Three of these hold a brake's fixed counterplate at a set distance from its magnet. The armature slides on them. 12,000 a year.

- Between counterplate and magnet lie a 3.5 mm friction disc and a 4.8 mm armature. An air gap of 0.12 ±0.02 mm must remain, whatever the small errors of those parts.
- Each stands in a magnet socket 4.5 mm in diameter and 2.7 mm deep, on a 57 mm circle, and must stay there when the counterplate is off.
- An M2.5 screw passes from the counterplate into a thread below the socket.
- The armature's notches are 6.1 mm wide and must slide without sticking.
- Load on each: 29 N sideways from the armature and 29 N from the counterplate.
- It should not lead the magnet's field to the counterplate.

The length decides whether the brake lifts, so the spacer is turned from bright bar and its end is then ground. Nominal length is 3.5 + 4.8 + 0.12 = 8.42 mm. It is made in five grades 0.03 mm apart, each ground within ±0.005 mm; the assembler picks the one that brings the gap within 0.02 mm. Half a step and the grinding error use that up: 0.015 + 0.005 = 0.02 mm.

Stainless 303 is almost non-magnetic, resists rust in the sliding notch and turns well.

The 6 mm body leaves 0.05 mm a side in the notch. A stub 4.52 mm thick presses into the socket with 0.02 mm of grip. At 2.5 mm long it stops short of the socket's floor, so the shoulder sets the height. A 2.7 mm hole lets the screw through.

Should the stub carry all the bending alone, the moment is 29 × 2.5 + 29 × 8.4 = 316 N mm. Its hollow section of 7.9 mm³ then sees 40 MPa, which 303 bears.

CAD program (build123d, mm):

```python
"""Brake spacer."""

from build123d import *

DOWEL_GRIP = 0.02
PLATE_HOLE = 2.7
DISC_T = 3.5
ARMATURE_T = 4.8
AIR_GAP = 0.12  # when new; the spacers are ground in grades, and picked to hold it within 0.02
SPACER_D = 6
SPACER_L = DISC_T + ARMATURE_T + AIR_GAP
SPACER_EDGE = 0.2
SOCKET_D = 4.5
STUB_L = 2.5


def section(points):
    """Half of a round piece's section, from (radius, z) corners."""
    with BuildSketch(Plane.XZ) as half:
        Polygon(*points, align=None)
    return half.sketch


def spacer_outside():
    """From the stub that is pressed into the magnet, to the face that the counterplate lies on."""
    stub, out, end = (SOCKET_D + DOWEL_GRIP) / 2, SPACER_D / 2, SPACER_L + STUB_L
    return [(stub - SPACER_EDGE, end), (stub, end - SPACER_EDGE), (stub, SPACER_L), (out, SPACER_L), (out, SPACER_EDGE), (out - SPACER_EDGE, 0)]


with BuildPart() as spacer:
    revolve(section([(0, SPACER_L + STUB_L), *spacer_outside(), (0, 0)]), Axis.Z)
    Hole(PLATE_HOLE / 2)

result = spacer.part
```
